- What it does: closes a toy robot's base from behind, forms the rear of its ball bin and carries a tail wheel.
- Measured from table level on the centre line, y rearward, z up; the front half meets it at y -10.
- 24 foam balls of 25 mm drop in through a way 54 x 39 mm (y -16.5 to 22.5). They must run forward to a floor opening 57 mm wide that ends at y 42.
- A swinging door's floor closes that opening from below. It is 55.6 mm wide, narrows to 54.1 mm at its end, y 43.4, and its top lies at z 7.9 there.
- Tail wheel: 20 mm across, 8 wide, centred at y 58, z 10, on a 3 mm steel pin.
- Main wheels: 62 mm across, from x ±59.5 outward, on 3 mm axles at y -10, z 31 that are shut in between the halves. The axles' heads, 5.5 mm across, lie inward of x ±43.7.
- Screws to the front half: 2.6 x 8 mm, thread-forming, with heads 4.9 mm across. The front half's bosses, 5.2 mm across, enter this piece by 1 mm.
- The torso's 2 mm floor is held at z 85 to 87. The waist passes through its hole, which is 48 mm long, 63 mm wide at its ends and 65.7 mm wide at y 0.
- The balls' chute stands in the waist: its end, 57.9 x 42.9 mm, enters the bore, and its flange, 62.7 x 47.7 mm, lies on top at z 89.6.
- Robot mass 0.56 kg; 100,000 pieces a year.

Balls that land at the back must find the opening by themselves, so the bin's floor behind it slopes down forward at 13°. A sill from y 42 to 44 ends just above the door's floor and overlaps its edge by 1.4 mm, so the shut door stops against it.

The piece is moulded in ABS with mostly 2 mm walls. The fenders over the main wheels are 3 to 3.6 mm thick, and draft brings the walls beside the floor opening to 3.1 mm at the rear. The underside of the track housings rises 1 in 20 toward the rear, which lets the mould's halves shut there on a slope.

The tail wheel runs between two cheeks 1.9 mm thick, with about 0.5 mm free on each side. Their holes are 2.97 mm, so the 3 mm pin is a press fit; side cores form them. The slot in the back is 11.5 mm high, less than half a ball.

Four sleeves at x ±45, z 22 and 50 take the screws that close the base, with their heads sunk from behind.

The part in CadQuery (millimetres):

```python
"""Base rear."""

import math
import cadquery as cq

RIGHT, LEFT = -1, 1  # the robot's own sides, along X
WALL = 2
DRAFT = 0.6
PLAY = 0.3
LEAN = 3  # of an edge along which a mould's halves shut on each other
COVE = 1
CLEAR_D = 2.9
BOSS_D = 5.2
SLEEVE_D = 8.2
COUNTERBORE_D = 5.4
SPIGOT = 1
SEAT = 2.6
KNURL_GRIP = 0.03
WAIST_Z, HIP_Z, ARCH = 85, 77, (29, 43)
PASSAGE, PASSAGE_R = (27, 22.5), 4  # half width, rear
WAIST_BORE = 2.15
WAIST_TOP = 89.6
AXLE_Y, WHEEL_R, FLOOR_Z = -10, 31, 5.3
KEEL = [(25.5, FLOOR_Z), (42.5, HIP_Z - 0.7), (ARCH[0] - 0.2, WAIST_Z - 0.3)]  # the bin, seen from the front
TAIL = [(-30, 0.7), (80, 26.1, 7), (68, 55, 30), (35, 86, 8), (-30, 86)]
TRACK_X = 57
TRACK_PROFILE = [(-30, 4.3), (48.4, 8.22), (58, 42, 25), (38, 70.2, 28), (-30, 71.3)]  # the underside rises 1 in 20 to the trap's sill
FENDER_EDGE, WELL_X = [(56, 43), (64.7, 47, 3), (64.7, 75)], 56
FENDER_REAR = [(-30, 67.3), (19, 66.5, 30), (42, 43), (42, -5), (-30, -5)]
WELL_REAR = [(-29, 65), (18.7, 62.5, 27), (39, 41.8), (39, -2), (-29, -2)]  # its roof falls 3 degrees from the split
BASE_SCREWS = [(side * 45, z) for side in (RIGHT, LEFT) for z in (22, 50)]
REBATE = 1
BACK_SLOT = (27, 70, 81.5)  # half width, bottom, top
TRAP_HALF, TRAP_END, SILL_TOP = 28.5, 42, 22  # the opening in the bin's floor, with upright sides and no jambs
TRAP_PLATE_Z = (6.6, 7.9)
AXLE_D = 3
AXLE_X = (43.7, 69.7)
ROLLER = (58, 10)
ROLLER_W = 8


def tan(degrees):
    return math.tan(math.radians(degrees))


def paired(half):
    """A symmetric outline from the corners of its +X half."""
    return [*half, *((-c[0], *c[1:]) for c in reversed(half))]


def oblong(u, v, wide, high):
    return [(u + i * wide / 2, v + j * high / 2) for i, j in ((-1, -1), (1, -1), (1, 1), (-1, 1))]


def corners_of(corners):
    """For each corner (u, v, radius): its place, the directions to both neighbours and its radius."""
    spots = [cq.Vector(c[0], c[1], 0) for c in corners]
    for k, c in enumerate(corners):
        yield spots[k], (spots[k - 1] - spots[k]).normalized(), (spots[(k + 1) % len(spots)] - spots[k]).normalized(), c[2] if len(c) > 2 else 0


def inset(corners, by):
    """The same outline, moved inward."""
    turn = math.copysign(1, sum(a[0] * b[1] - b[0] * a[1] for a, b in zip(corners, [*corners[1:], corners[0]])))
    moved = []
    for spot, back, on, radius in corners_of(corners):
        sine = on.cross(back).z * turn
        to = spot + (back + on) * (by / sine)
        moved.append((to.x, to.y, radius and max(radius - math.copysign(1, sine) * by, 0.2)))
    return moved


def outline(plane, corners):
    """A closed wire from corners (u, v) or (u, v, radius)."""
    path = cq.Workplane(plane)
    for k, (spot, back, on, radius) in enumerate(corners_of(corners)):
        half = back.getAngle(on) / 2
        leg = radius / math.tan(half) if radius else 0
        start = spot + back * leg
        path = path.lineTo(start.x, start.y) if k else path.moveTo(start.x, start.y)
        if radius:
            middle = spot + (back + on).normalized() * (radius / math.sin(half) - radius)
            end = spot + on * leg
            path = path.threePointArc((middle.x, middle.y), (end.x, end.y))
    return path.close()


def across(axis, at):
    """The sketch plane across an axis: (y, z) for X, (x, z) for Y, (x, y) for Z."""
    name, origin = {"X": ("YZ", (at, 0, 0)), "Y": ("XZ", (0, at, 0)), "Z": ("XY", (0, 0, at))}[axis]
    return cq.Plane.named(name, origin)


def prism(axis, corners, start, end, draft=0.0):
    """An outline extruded along an axis; with draft it narrows toward the end."""
    first = outline(across(axis, start), corners)
    if draft:
        last = outline(across(axis, end), inset(corners, abs(end - start) * tan(draft)))
        return cq.Workplane(obj=cq.Solid.makeLoft([first.val(), last.val()], True))
    return first.extrude(start - end if axis == "Y" else end - start)


def turned(axis, profile, centre=(0, 0)):
    """A profile (radius, place along the axis) revolved about a line through centre."""
    plane = across(axis, 0)
    way = {"X": cq.Vector(1, 0, 0), "Y": cq.Vector(0, 1, 0), "Z": cq.Vector(0, 0, 1)}[axis]
    out = plane.toWorldCoords((math.sqrt(0.5), math.sqrt(0.5)))
    section = cq.Plane(plane.toWorldCoords(centre), out, out.cross(way))
    return outline(section, profile).revolve(360, (0, 0, 0), (0, 1, 0))


def peg(axis, centre, d, start, end, draft=0.0):
    """A round peg or hole, d across at its start; it narrows by draft."""
    tip = d / 2 - abs(end - start) * tan(draft)
    return turned(axis, [(0, start), (d / 2, start), (tip, end), (0, end)], centre)


def coved(room):
    """A shell's room with its edges rounded, but for those in the split, where it lies open."""
    return room.edges().filter(lambda edge: edge.Center().y > AXLE_Y + 0.01).fillet(COVE)


def counterbore(at, length=80):
    steps = [(0, -1), (BOSS_D / 2 + 0.1, -1), (BOSS_D / 2 + 0.1, SPIGOT), (CLEAR_D / 2, SPIGOT), (CLEAR_D / 2, SEAT), (COUNTERBORE_D / 2, SEAT), (COUNTERBORE_D / 2 + length * tan(0.6), length), (0, length)]
    return turned("Y", [(r, AXLE_Y + along) for r, along in steps], at)


def passage(grow):
    """The plan of the balls' way behind the split, or of what lies round it; its sides are drafted away from the split."""
    half, rear = PASSAGE
    return paired([(half + grow + (rear + grow - AXLE_Y) * tan(DRAFT), AXLE_Y), (half + grow, rear + grow, PASSAGE_R + grow)])


def along_line(line, z):
    """The x of a slanted line at that height."""
    (x0, z0), (x1, z1) = line[0][:2], line[1][:2]
    return x0 + (x1 - x0) * (z - z0) / (z1 - z0)


def height_on(line, x):
    """The height of a slanted line at that place."""
    return along_line([(corner[1], corner[0]) for corner in line], x)


def belly(wall=0):
    """The rear half of the ball bin as a solid, or what lies a wall inside it."""
    keel = prism("Y", inset(paired(KEEL), wall), AXLE_Y, AXLE_Y + 90, DRAFT)
    return keel.intersect(prism("X", inset(TAIL, wall), -60, 60))


def track(wall=0):
    """The left mock track housing, or what lies a wall inside it; its inner side stands upright beside the trap."""
    foot = TRAP_HALF if wall else TRAP_HALF - 1.4
    knee = height_on(KEEL, foot + WALL)
    corners = [(foot, 0), (TRACK_X - 0.35 * wall, 0), (TRACK_X - 0.35 * wall, 75), (along_line(KEEL, 75) - WALL, 75), (foot, knee)]
    return prism("Y", inset(corners, wall), AXLE_Y, AXLE_Y + 70, DRAFT).intersect(prism("X", inset(TRACK_PROFILE, wall), -60, 60))


def trap():
    """The opening in the bin's floor, and the room over it."""
    return coved(prism("Y", oblong(0, 0, 2 * TRAP_HALF, 60), AXLE_Y, TRAP_END, DRAFT))


def wheel_well():
    plan = [(WELL_X, AXLE_Y), (WELL_X + 60 * tan(DRAFT), AXLE_Y + 60), (120, AXLE_Y + 60), (120, AXLE_Y)]
    return coved(prism("X", WELL_REAR, 50, 120).intersect(prism("Z", plan, -30, 80)))


def fender():
    edge = prism("Y", [*FENDER_EDGE, (50, 75), (50, FENDER_EDGE[0][1])], AXLE_Y, AXLE_Y + 60, DRAFT)
    return prism("X", FENDER_REAR, WELL_X - 0.5, 120).intersect(edge)


def rebate():
    """A shallow rebate on top of the waist's bore, along its left edge.
    It runs out at x, far, so that the mould's halves shut on a lean"""
    x, far, level = PASSAGE[0] + WAIST_BORE, PASSAGE[1] - PASSAGE_R + 2, WAIST_TOP - REBATE
    wider, over = (far - AXLE_Y) * tan(LEAN), x - 3
    depth = prism("Y", oblong(0, level + 5, 200, 10), AXLE_Y, far, DRAFT)
    return prism("Z", [(x + wider, AXLE_Y), (x, far), (over, far), (over, AXLE_Y)], level - 10, level + 10).intersect(depth)


def track_room():
    """The hollow of a track housing, round its two screw posts and the rib between them that carries the axle."""
    low, high = BASE_SCREWS[0][1], BASE_SCREWS[1][1]
    room = track(WALL).cut(prism("Y", oblong(AXLE_X[0] + 1.1, (low + high) / 2, 1.4, high - low), AXLE_Y, AXLE_Y + 70, -DRAFT))
    for at in BASE_SCREWS:
        if at[0] > 0:
            room = room.cut(peg("Y", at, SLEEVE_D, AXLE_Y, AXLE_Y + 80, -0.5))
    return coved(room)


def waist():
    """The neck and the flange that the torso grips."""
    groove = WAIST_Z + WALL + 0.35
    flange = prism("Y", oblong(0, (groove + WAIST_TOP) / 2, 80, WAIST_TOP - groove), AXLE_Y, AXLE_Y + 40, 0.52)
    flange = flange.intersect(prism("Z", passage(WAIST_BORE + WALL + 2.5), groove - 1, WAIST_TOP + 1))
    return prism("Z", passage(WAIST_BORE + WALL), WAIST_Z - 3, WAIST_TOP - 1).union(flange)


def base_half():
    """Bin, track housings with fenders and axle ribs, and the waist that the torso grips."""
    bin_body, tracks = belly(), track().mirror("YZ", union=True)
    outer_edges = cq.Compound.makeCompound([*bin_body.edges().vals(), *tracks.edges().vals()])

    def is_valley(edge):
        centre = edge.Center()
        if centre.y < AXLE_Y + 1 or centre.z < SILL_TOP:
            return False
        return outer_edges.distance(cq.Vertex.makeVertex(*edge.positionAt(0.5).toTuple())) > 0.01

    # the valleys between bin and track housings, above the sill
    body = bin_body.union(tracks).edges().filter(is_valley).fillet(COVE)
    body = body.union(waist()).union(fender().mirror("YZ", union=True))

    rooms = coved(belly(WALL)).union(trap()).union(track_room().mirror("YZ", union=True))
    body = body.cut(rooms)

    # what lies open to the base's split: wheel wells, axle seats and the waist's bore
    seat = peg("X", (AXLE_Y, WHEEL_R), AXLE_D + PLAY, 42, 58)
    for notch in (rebate(), wheel_well(), seat):
        body = body.cut(notch).cut(notch.mirror("YZ"))
    return body.cut(prism("Z", passage(WAIST_BORE), WAIST_Z - 6, WAIST_TOP + 30))


def back_slot():
    half, low, high = BACK_SLOT
    return prism("Y", paired([(half - 4, low, 9), (half, high)]), 24, 70, -DRAFT)


y, sill = ROLLER[0], TRAP_END + WALL
skeg = [(sill, FLOOR_Z + 0.9), (y + 4.5, FLOOR_Z + 1.4, 4), (y + 7, 23.5), (sill, height_on(TAIL, sill) + 0.7)]

# the trap's sill; the shut door lies under it
sill_bar = (
    cq.Workplane("XY")
    .box(2 * TRAP_HALF, WALL + COVE, SILL_TOP - TRAP_PLATE_Z[1], centered=(True, False, False))
    .translate((0, TRAP_END - COVE, TRAP_PLATE_Z[1]))
    .cut(belly(1))
    .cut(trap())
)
shell = (
    base_half()
    .union(sill_bar)
    .edges(cq.selectors.NearestToPointSelector((0, sill, height_on(TAIL, sill))))
    .fillet(COVE)
)

# fork of the tail wheel
fork_x = ROLLER_W / 2 + 1.5
fork = prism("X", skeg, -20, 20).intersect(prism("Y", oblong(fork_x, 0, 1.9, 80), y + 8, sill, -0.52))


def is_fork_root(edge):
    """Whether an edge lies where the fork meets the bin's underside."""
    centre = edge.Center()
    return abs(abs(centre.x) - fork_x) < 1.5 and sill + 0.01 < centre.y < y + 8 and 17 < centre.z < 24


shell = shell.union(fork.mirror("YZ", union=True)).edges().filter(is_fork_root).fillet(COVE)

shell = shell.cut(back_slot()).cut(peg("X", ROLLER, AXLE_D - KNURL_GRIP, -10, 10))
for at in BASE_SCREWS:
    shell = shell.cut(counterbore(at))

result = shell
```
